On top of a driverless truck's screen box, a navigation scanner needs a housing that also carries the lamps, for 200 trucks a year in dry halls. With x forward from the mast's back and z from the box's top, the scanner is 96 mm wide, fills x 200 to 290 up to z 184 and looks forward from z 146 to 174, while a second scanner hangs from a bracket at x 378, z 52, below the housing's front. The box offers four M4 threads at x 135 and 220, y ±111, and antennas begin at y ±126; a beacon with three M3 screws on an 80 mm circle goes on top at x = 236, a spot lamp with two M4 screws 56 mm apart goes in front of it, and fitters must reach the plugs from both sides, behind sheet covers of 84 x 112 mm with six M3 screws each.

The housing has openings on three sides and 15 threaded inserts, each 3 mm long, so its wall must be 3 mm everywhere. Vacuum forming would thin the corners; injection-moulded ABS keeps the wall even.

A tower, 200 mm high, covers the scanner with 13 mm over it. From it a lower nose runs forward over the second scanner, under a roof that slopes by 22 degrees and carries the spot lamp. The nose has no floor, so that scanner looks out below. There is an arch in its front edge.

The window, 168 mm wide, spans z 140 to 189 and leaves the beam free. So does the spot lamp, because the nose's roof starts as low as z 125: on its bracket the lamp's back rises to z 144.5, 1.5 mm under the beam. A roof 12 mm higher would put it 10.5 mm into the beam. Two side openings of 56 x 84 mm give access to the plugs. These three face across the mould's opening, so each gets a slide; the walls have at least 1.5 degrees of draft.

Flanges along the tower's foot take the four M4 screws and end at y ±118, short of the antennas. Small holes are drilled afterwards in a jig.

The model, in build123d:

```python
"""Head shell."""

import functools
import math
from build123d import *

UP = (0, 0, 1)
FRONT = (1, 0, 0)
FAR = (0, 1, 0)
NEAR = (0, -1, 0)
SIDES = (-1, 1)  # near, far
CLEAR = {3: 3.4, 4: 4.5, 5: 5.5, 6: 6.6, 8: 9, 10: 11, 12: 13.5, 16: 17.5}
DRAFT, SHUT_OFF = 1.5, 3  # degrees, on moulded pieces
TOWER_Y, TOWER_H, TOWER_X0, TOWER_X1, SHELL_T = 102, 200, 113, 303, 3
ROOF_AT, ROOF_SLOPE, CREASE_Z = (TOWER_X1, 0, 124), 22, 174  # the roof holds the spot lamp under the scanner's beam
TOWER_FACETS = [((0, 0, TOWER_H), 0, 90), ((TOWER_X0, 0, 0), 180, 9), ((141, 0, CREASE_Z), 180, 38), ((0, TOWER_Y, 0), 90, DRAFT),
                ((0, 97.5, CREASE_Z), 90, 18), ((TOWER_X1, 0, 0), 0, DRAFT)]
NOSE_FACETS = [(ROOF_AT, 0, 90 - ROOF_SLOPE), ((394, 0, 87), 0, 35), ((392, 100, 60), 52, 39), ((250, TOWER_Y, 0), 110, 10), ((340, 122, 46), 78, 20),
               ((345, 122, 0), 78, DRAFT), ((409, 92, 0), 42, DRAFT),
               ((200, 0, 0), 180, DRAFT), ((409, 0, 0), 0, SHUT_OFF)]  # the front stands upright
WINDOW_Y, WINDOW_Z0, WINDOW_Z1, ARCH = 84, 140, 189, [(66, -1), (26, 38, 8)]
HATCH_AT, HATCH_W, HATCH_H, FOOT_Y, SHELL_SCREWS = (208, 78), 84, 112, 118, [(x, s * 111) for x in (135, 220) for s in SIDES]
BEACON_X = 236
TILT_AT = (378, 52)


def at(x, y, z, way=UP, spin=0):
    """A place whose z points that way."""
    return Location(Plane((x, y, z), x_dir=FAR if abs(way[0]) > 0.99 else Vector(FRONT) - Vector(way) * way[0], z_dir=way)) * Rot(0, 0, spin)


def polar(radius, angle):
    return radius * math.cos(math.radians(angle)), radius * math.sin(math.radians(angle))


def circle_of(diameter, count, start=0):
    return [polar(diameter / 2, start + 360 * k / count) for k in range(count)]


def grid(width, height, middle=(0, 0)):
    """The corners of a rectangle, or the ends of a line."""
    return sorted({(middle[0] + a * width / 2, middle[1] + b * height / 2) for a in SIDES for b in SIDES})


def mirrored(half):
    """The corners of an outline, from those on its +x side."""
    return [*half, *((-c[0], *c[1:]) for c in reversed(half))]


def outline(*corners, on=Plane.XY):
    """A sketch through corners (x, y), or (x, y, radius)."""
    turn = sum(a[0] * b[1] - a[1] * b[0] for a, b in zip(corners, corners[1:] + corners[:1]))
    with BuildSketch(on) as sketch:
        Polygon(*[c[:2] for c in (corners if turn > 0 else corners[::-1])], align=None)
        for x, y, radius in (c for c in corners if len(c) > 2):
            fillet(sketch.vertices().sort_by_distance((x, y, 0))[0], radius)
    return sketch.sketch


def oblong(x0, x1, y0, y1, radius=0, on=Plane.XY):
    return outline(*[(x, y, radius) if radius else (x, y) for x, y in ((x0, y0), (x1, y0), (x1, y1), (x0, y1))], on=on)


def holes(diameter, places, depth=None):
    with Locations(*places):
        Hole(diameter / 2, depth)


SPOT_FOOT = Pos(ROOF_AT) * Rot(0, ROOF_SLOPE, 0) * Pos(74, 0, 0)
HATCH_PLACES = [Pos(HATCH_AT[0], s * TOWER_Y, 0) * Rot(s * DRAFT, 0, 0) * at(0, 0, HATCH_AT[1], (0, s, 0)) for s in SIDES]
SPOT_SCREWS = grid(0, 56)
BEACON_SCREWS = circle_of(80, 3)
HATCH_SCREWS = [*grid(HATCH_W - 14, HATCH_H - 14), (0, HATCH_H / 2 - 7), (0, 7 - HATCH_H / 2)]
BEACON_LEAD = BEACON_X - 20
SHELL_INSERTS = [*(h * Pos(*p) for h in HATCH_PLACES for p in HATCH_SCREWS), *(Pos(BEACON_X + x, y, TOWER_H) for x, y in BEACON_SCREWS)]


@functools.cache
def head_form(wall=0):
    """The head, that far under its skin; x as in the truck, z = 0 stands on the box."""
    with BuildPart() as form:
        for facets in (TOWER_FACETS, NOSE_FACETS):
            with BuildPart():
                extrude(oblong(0, 500, -150, 150), 300)
                for (x, y, z), bearing, rise in facets:
                    level, up = polar(1, rise)
                    for s in (SIDES if y else (1,)):
                        split(bisect_by=Plane((x, s * y, z), z_dir=(*polar(level, s * bearing), up)).offset(-wall), keep=Keep.BOTTOM)
    return form.part


def head_openings():
    """The scanner's window and both hatchways, each with the way it faces."""
    window = oblong(-WINDOW_Y, WINDOW_Y, WINDOW_Z0, WINDOW_Z1, 6, on=Plane.YZ.offset(TOWER_X1 - 12))
    hatchway = oblong(HATCH_AT[0] - 28, HATCH_AT[0] + 28, HATCH_AT[1] - 42, HATCH_AT[1] + 42, 6, on=Plane.XZ)
    return {"+X": (window, FRONT), "-Y": (Pos(0, 12 - TOWER_Y, 0) * hatchway, NEAR), "+Y": (Pos(0, TOWER_Y - 12, 0) * hatchway, FAR)}


def head_moulding():
    with BuildPart() as shell:
        add(head_form())
        extrude(oblong(SHELL_SCREWS[0][0] - 14, SHELL_SCREWS[-1][0] + 14, -FOOT_Y, FOOT_Y, 8), SHELL_T, taper=2 * DRAFT)
        add(head_form(SHELL_T), mode=Mode.SUBTRACT)
        for opening, way in head_openings().values():
            extrude(opening, 20, dir=way, mode=Mode.SUBTRACT)
        extrude(outline(*mirrored(ARCH), on=Plane.YZ.offset(TILT_AT[0])), 50, mode=Mode.SUBTRACT)
    return shell.part


with BuildPart() as shell:
    add(head_moulding())
    holes(4, SHELL_INSERTS, SHELL_T + 1)
    holes(CLEAR[4], [(*p, SHELL_T) for p in SHELL_SCREWS] + [SPOT_FOOT * Pos(*p) for p in SPOT_SCREWS], SHELL_T + 1)
    holes(10, [(BEACON_LEAD, 0, TOWER_H), SPOT_FOOT], SHELL_T + 1)

result = shell.part
```
